An artificial foot has carbon springs where a foot has bones. This shell gives them a foot's shape, so that a shoe fits. Measure forward or back from the ankle's centre, and up from the floor.

- The sole spring is 46 mm wide and 5 thick, from 57 mm back to 174 forward. Its underside is 28.8 mm high at the heel, falls between 10 back and 90 forward, and is 18.8 from there on.
- A second spring, also 46 mm wide, slopes down from the ankle and lies on the first from 107 mm forward, 4 mm thick.
- The shoe is size 43. Its insole lies 2.8 mm under the sole spring, and its inside reaches from 80 back to 216 forward and is 94 mm wide at the ball.
- The springs flex at every step and must not shift or rattle.
- The shell is pulled on and off by hand, and should look like a foot.
- 1,500 a year.

The shell must bend with the springs and stretch over them, so it is TPU with a 2.8 mm wall, which just fills the gap to the insole. It is 272 mm long and 86 mm wide at the ball, and so slips into the shoe.

The springs are held by shapes moulded inside. Their toe goes into a pocket, ribs with 46 mm gaps keep them from moving sideways, and stops meet both ends. A lip reaches 6 mm over the sole spring's heel and snaps shut when the shell is pulled on, so no fastener is needed.

The top is cut low over the instep, at 82 mm, where the sloping spring goes in. It rises to about 115 mm in front of the ankle. Four shallow clefts, 1.2 mm deep, mark the toes.

It is moulded over a last in a mould that is split lengthwise. The ribs and lip would lock a stiff plastic onto the last; the soft shell is stripped off it.

CAD program (FreeCAD, mm):

```python
"""Foot shell."""

import math

import FreeCAD as App
import Part
from FreeCAD import Vector

INSOLE = [(-230, 30), (-176, 16), (-90, 16), (10, 26), (100, 26)]
SHELL = [(-203, 23, 32, 9, 28, 2.5, 2.2, -9), (-196, 15, 35, 21, 27, 3, 2.4, -6), (-178, 9, 39, 33, 25, 4, 2.5, -3),
         (-135, 6, 50, 43, 24, 4, 2.2, -1), (-100, 6, 69, 41, 26, 4, 1.9, 1), (-65, 9, 92, 36, 32, 4, 2.1, 1),
         (-42, 11, 113, 35, 38, 4, 2.4, 1), (-15, 13, 154, 35.5, 44, 4, 2.8, 0), (15, 14, 166, 35.5, 46, 4, 2.8, 0),
         (45, 15, 150, 32, 46, 4, 2.5, 0), (62, 19, 112, 21, 46, 3, 2.2, 0), (69, 32, 70, 7, 48, 2.2, 2.2, 0)]  # size 27
SHELL_WALL, SHELL_RIM = 2.8, [(-230, 82), (-46, 82, 12), (-24, 115.5, 6), (100, 102.5)]  # low over the instep, where the keel goes in
TOE_CLEFTS, TOE_ROOT_X, TOE_CLEFT_W, TOE_CLEFT_DEPTH = (-13, 1, 13, 23), -165, 2.5, 1.2
KEEL_TOE_T = 4
BASE_T = 5
SPRING_W = 46
TOE_X = -174
HEEL_X = 57
HEEL_LIP = 6
TOE_POCKET_X, SHELL_RIBS = -159, ((-100, 28), (-5, 36), (32, 38))  # ribs beside the base spring: x, top
BASE_SPRING = [(HEEL_X, INSOLE[3][1] + SHELL_WALL), *[(x, z + SHELL_WALL) for x, z in (INSOLE[3], INSOLE[2])], (TOE_X, INSOLE[2][1] + SHELL_WALL)]  # underside
TOE_Z = BASE_SPRING[-1][1] + BASE_T


def egg(station, low, high, half, widest, full_low, full_high, middle=0):
    """A closed section from low to high, across x. Fullness 2 is an ellipse, 4 nearly square."""
    points = []
    for k in range(28):
        c, s = math.cos(k * math.tau / 28), math.sin(k * math.tau / 28)
        reach, full = (high - widest, full_high) if c > 0 else (widest - low, full_low)
        r = (abs(c) ** full + abs(s) ** full) ** (-1 / full)
        points.append(Vector(station, middle + half * r * s, widest + reach * r * c))
    curve = Part.BSplineCurve()
    curve.interpolate(Points=points[14:] + points[:14], PeriodicFlag=True, Parameters=[float(k) for k in range(29)])
    return Part.Wire([curve.toShape()])


def evenly(rows, count):
    """Rows at even steps, on curves through the given ones that never overshoot them."""
    steps = [math.hypot(b[0] - a[0], max(abs(v - u) for u, v in zip(a[1:4], b[1:4]))) for a, b in zip(rows, rows[1:])]
    rates = [[(v - u) / h for u, v in zip(a, b)] for a, b, h in zip(rows, rows[1:], steps)]
    slopes = [rates[0], *([2 * p * q / (p + q) if p * q > 0 else 0 for p, q in zip(a, b)] for a, b in zip(rates, rates[1:])), rates[-1]]
    out = []
    for i in range(count):
        s, k = i * sum(steps) / (count - 1), 0
        while k < len(steps) - 1 and s > steps[k]:
            s, k = s - steps[k], k + 1
        t, h = s / steps[k], steps[k]
        out.append([(1 + 2 * t) * (1 - t) ** 2 * a + t * (1 - t) ** 2 * h * p + t * t * (3 - 2 * t) * b + t * t * (t - 1) * h * q
                    for a, b, p, q in zip(rows[k], rows[k + 1], slopes[k], slopes[k + 1])])
    return out


def foot_body(rows, inset=0):
    """A smooth solid along x, or the room inside a wall of that thickness."""
    rows, inner = evenly(rows, 30), []
    for k, row in enumerate(rows):
        a, b = rows[max(k - 1, 0)], rows[min(k + 1, len(rows) - 1)]
        low, high, half = (inset * math.hypot(1, (b[i] - a[i]) / (b[0] - a[0])) for i in (1, 2, 3))
        if rows[0][0] + inset - 1e-6 <= row[0] <= rows[-1][0] - inset + 1e-6:
            inner.append((row[0], row[1] + low, row[2] - high, row[3] - half, *row[4:]))
    return Part.makeLoft([egg(*row) for row in inner], True, False, False, 8)


def outline(corners):
    """A face in the XZ plane through corners (x, z) or (x, z, radius)."""
    points = [Vector(corner[0], 0, corner[1]) for corner in corners]
    bends = []
    for i, corner in enumerate(corners):
        point = points[i]
        if len(corner) == 2:
            bends.append([point])
            continue
        radius = corner[2]
        back = (points[i - 1] - point).normalize()
        ahead = (points[(i + 1) % len(points)] - point).normalize()
        angle = back.getAngle(ahead) / 2
        start = point + back * (radius / math.tan(angle))
        middle = point + (back + ahead).normalize() * (radius / math.sin(angle) - radius)
        end = point + ahead * (radius / math.tan(angle))
        bends.append([start, middle, end])
    edges = []
    for bend, following in zip(bends, bends[1:] + bends[:1]):
        if len(bend) == 3:
            edges.append(Part.Arc(*bend).toShape())
        edges.append(Part.LineSegment(bend[-1], following[0]).toShape())
    return Part.Face(Part.Wire(edges))


def across(face, half):
    """A side view (x, z), drawn out to both sides."""
    return face.translated(Vector(0, -half, 0)).extrude(Vector(0, 2 * half, 0))


def over_insole(rise=0):
    return across(outline([*[(x, z + rise) for x, z in INSOLE], (INSOLE[-1][0], 200), (INSOLE[0][0], 200)]), 70)


def box_on_floor(x, length, width, height, z=0):
    """A box centred on (x, 0), standing on z."""
    return Part.makeBox(length, width, height, Vector(x - length / 2, -width / 2, z))


def shell_form():
    body = foot_body(SHELL)
    skin = body.common(over_insole())
    lowered = body.translated(Vector(0, 0, -TOE_CLEFT_DEPTH))
    for y in TOE_CLEFTS:
        cleft = Part.makeBox(50, TOE_CLEFT_W, 30, Vector(TOE_ROOT_X - 50, y - TOE_CLEFT_W / 2, SHELL[0][4] + 3))
        skin = skin.cut(cleft.cut(lowered))
    return skin


def shell_room():
    """The springs' toe goes into a pocket; ribs hold their sides and ends, and a lip snaps over their heel."""
    heel_top = BASE_SPRING[0][1] + BASE_T
    ribs = []
    for x, top, window in ((TOE_POCKET_X, SHELL_RIM[0][1], TOE_Z + KEEL_TOE_T), *[(x, top, top) for x, top in SHELL_RIBS]):
        rib = box_on_floor(x, SHELL_WALL, 100, top)
        ribs.append(rib.cut(box_on_floor(x, SHELL_WALL, SPRING_W, window)))
    for x, top in ((TOE_X - 15, TOE_Z + KEEL_TOE_T), (HEEL_X + 15, heel_top)):
        ribs.append(box_on_floor(x, 30, SHELL_WALL, top))
    ribs.append(box_on_floor(HEEL_X - HEEL_LIP + 15, 30, 80, SHELL_WALL, heel_top))
    room = foot_body(SHELL, SHELL_WALL).common(over_insole(SHELL_WALL))
    return room.cut(ribs[0].multiFuse(ribs[1:]))


def over_shell():
    return across(outline([*SHELL_RIM, (SHELL_RIM[-1][0], 200), (SHELL_RIM[0][0], 200)]), 70)


result = shell_form().cut(over_shell()).cut(shell_room())
Part.show(result)
```
